The operator's lever drives this stub, the front journal of a built-up crankshaft that winds a switch spring.

All depths run back from the fascia's face along the shaft's axis. The lever has a 20 mm bore and pushes an 8 mm cross pin, 30 long, centred at depth 24. A plain bush, bore 20, lies from 38 to 49.5. A 10 mm thick crank sits from 50 to 60. It has a hexagonal hole 17 across flats, is pressed on, and must not slip. A shutter slides in front, with its rear face at depth 8.

Worst torque is 100 N m (250 N on 400 mm). The spring also loads the bush with about 1.5 kN. Each shaft makes half a turn per operation, greased, indoors. Six per unit, 1800 a year.

A hexagon carries the torque into the crank without key or weld, and its corners, 19.7 mm across, fit inside a 20 mm bar. So I turn the part from C45 to 19.95 mm and mill six flats on the last 10 mm. They measure 17.02 across, for a press fit of 0.02.

The weakest section is that hexagon. At 100 N m it sees 100 000 / (0.217 × 250 × 17) = 108 MPa in shear, which C45 takes without hardening. At the cross hole the figure is about 97 MPa.

The journal starts at depth 12, 4 mm behind the shutter, with a 1 mm chamfer to lead the lever on. The cross hole is 7.98 mm, so the hardened pin is held by its press fit and stands out about 5 mm on each side. In the bush, 1.5 kN on 20 × 11 mm is about 7 MPa. Zinc plating keeps rust off the end that the lever rubs.

The part in build123d (millimetres):

```python
"""Lever shaft. Front journal of a built-up crankshaft; z is the depth behind the fascia. The anti-reflex lever pushes its cross pin, and lets it run ahead."""

import math
from build123d import *

PRESS = 0.02  # holes for pressed pins are reamed so much under
DRIVE_AF, LEVER_PIN_Y = 17, 24
CRANK_T = 10
CRANK_Y = (60, 130)
JOURNAL = 19.95
LEVER_FLATS, JOURNAL_FLATS = [(y - CRANK_T, y) for y in CRANK_Y]
ON = (Align.CENTER, Align.CENTER, Align.MIN)
CUT = Mode.SUBTRACT


def hexagon(flats, rotation=0, mode=Mode.ADD):
    RegularPolygon(flats / 2, 6, major_radius=False, rotation=rotation, mode=mode)


def rod(d, z0, z1, at=((0, 0),), mode=Mode.ADD):
    with Locations(*[(x, y, z0) for x, y in at]):
        Cylinder(d / 2, z1 - z0, align=ON, mode=mode)


def drill(axis, d, points, reach=10):
    """Holes along an axis, reaching so far to both sides of each point."""
    with Locations(*points):
        Cylinder(d / 2, 2 * reach, rotation={"X": (0, 90, 0), "Y": (90, 0, 0), "Z": (0, 0, 0)}[axis], mode=CUT)


def hex_bar(flats, z0, z1, rotation=0, mode=Mode.ADD):
    with BuildSketch(Plane.XY.offset(z0)) as section:
        hexagon(flats, rotation)
    extrude(section.sketch, z1 - z0, mode=mode)


def rims(builder, *heights):
    """The largest round edge at each height on the z axis."""
    rounds = builder.edges().filter_by(GeomType.CIRCLE)
    return [max((edge for edge in rounds if math.dist(tuple(edge.arc_center), (0, 0, z)) < 1e-3), key=lambda edge: edge.radius) for z in heights]


with BuildPart() as shaft:
    rod(JOURNAL, 12, LEVER_FLATS[0])
    chamfer(rims(shaft, 12), 1)
    hex_bar(DRIVE_AF + PRESS, *LEVER_FLATS)
    drill("Y", 8 - PRESS, [(0, 0, LEVER_PIN_Y)], 12)

result = shaft.part
```
